If the outlet of a small compressor is shut, a ball valve must let air out at 0.41 MPa, and this body holds that valve together at a setting the user cannot change. It screws into an Rp1/8 boss and may reach 25 mm in from the boss's face, into the pressure chamber. Taking its inner end face as datum, a seat with a 5.03 mm spigot, 3 mm long, is pressed in up to its flange; a 4.5 mm ball rests on the seat, and a spring 4.5 mm across, 12 mm long when free and of 0.54 N/mm, bears on the ball 5.56 mm from the datum. The ball seals on a circle of 3.18 mm, the seat's port is 2 mm, and 20,000 bodies are needed a year.

The sealing circle has an area of 7.95 mm², so 0.41 MPa needs 3.25 N. At 0.54 N/mm the spring must be pressed from 12 to 6 mm, which puts the floor of the bore 5.56 + 6 = 11.56 mm from the end face. That depth is the setting. A 0.1 mm error shifts it by less than 2%, and both faces are cut in one chucking.

The bore is 5 mm, which grips the seat and leaves 3.7 mm² round the ball. A 2.5 mm vent leads on through the floor. Both are larger than the 2 mm port, so neither throttles it.

Air leaves through a 5 mm hexagon socket, which also takes the key, so nothing needs to stand out of the boss. The taper R1/8 thread is 5.5 mm long, behind a plain 8 mm nose that passes through the tapped hole. Brass C360 turns cleanly and does not rust; the hexagon is broached.

The model, in CadQuery:

```python
"""Relief body. An R1/8 socket plug that vents through its hexagon. The spring stands on the floor of its bore, so nothing can alter the setting."""

import math
import cadquery as cq

PIPE_D = 9.73
PIPE_TAPER, GAUGE_L, PIPE_SUNK = 1 / 16, 4, 5.5  # R1/8 to ISO 7 is hand-tight at its gauge length, and wedges in a turn and a half more
RELIEF_L, RELIEF_NOSE_D, RELIEF_BORE, RELIEF_VENT, RELIEF_KEY, RELIEF_KEY_L, RELIEF_PILOT = 18, 8, 5, 2.5, 5, 3.5, (5.1, 4.5)
SEAT_L = 3
SEAT_MOUTH = 3.8
BALL_D = 4.5
SPRING_WIRE = 0.4
SPRING_D = 4.5
SPRING_L = 6
BALL_Z = SEAT_L - SEAT_MOUTH / 2 + BALL_D / math.sqrt(2)
SPRING_Z = BALL_Z + math.sqrt(BALL_D**2 - (SPRING_D - 2 * SPRING_WIRE) ** 2) / 2
RELIEF_DEPTH = SPRING_Z + SPRING_L


def turned(*corners):
    """A solid about Z from (radius, z) corners."""
    return cq.Workplane("XZ").polyline(corners).close().revolve(360, (0, 0), (0, 1))


def pipe_major(depth, taper):
    return PIPE_D + (depth - GAUGE_L) * taper


def pipe_end(length, taper):
    """(radius, depth) along a male pipe thread, from its chamfered tip."""
    tip = pipe_major(0.7, taper) / 2
    return [(tip - 0.7, 0), (tip, 0.7), (pipe_major(length, taper) / 2, length)]


def relief_outside():
    start, nose = RELIEF_L - PIPE_SUNK, RELIEF_NOSE_D / 2
    return [(nose, 0), (nose, start), *[(r, start + z) for r, z in pipe_end(PIPE_SUNK, PIPE_TAPER)[1:]]]


top = cq.Workplane("XY", origin=(0, 0, RELIEF_L))

result = (
    turned((0, 0), *relief_outside(), (0, RELIEF_L))
    .copyWorkplane(cq.Workplane("XY"))
    .circle(RELIEF_BORE / 2)
    .cutBlind(RELIEF_DEPTH)
    .copyWorkplane(top)
    .pushPoints([(0, 0)])
    .cboreHole(RELIEF_VENT, RELIEF_PILOT[0], RELIEF_PILOT[1])
    .copyWorkplane(top)
    .polygon(6, RELIEF_KEY / math.cos(math.pi / 6))
    .cutBlind(-RELIEF_KEY_L)
)
```
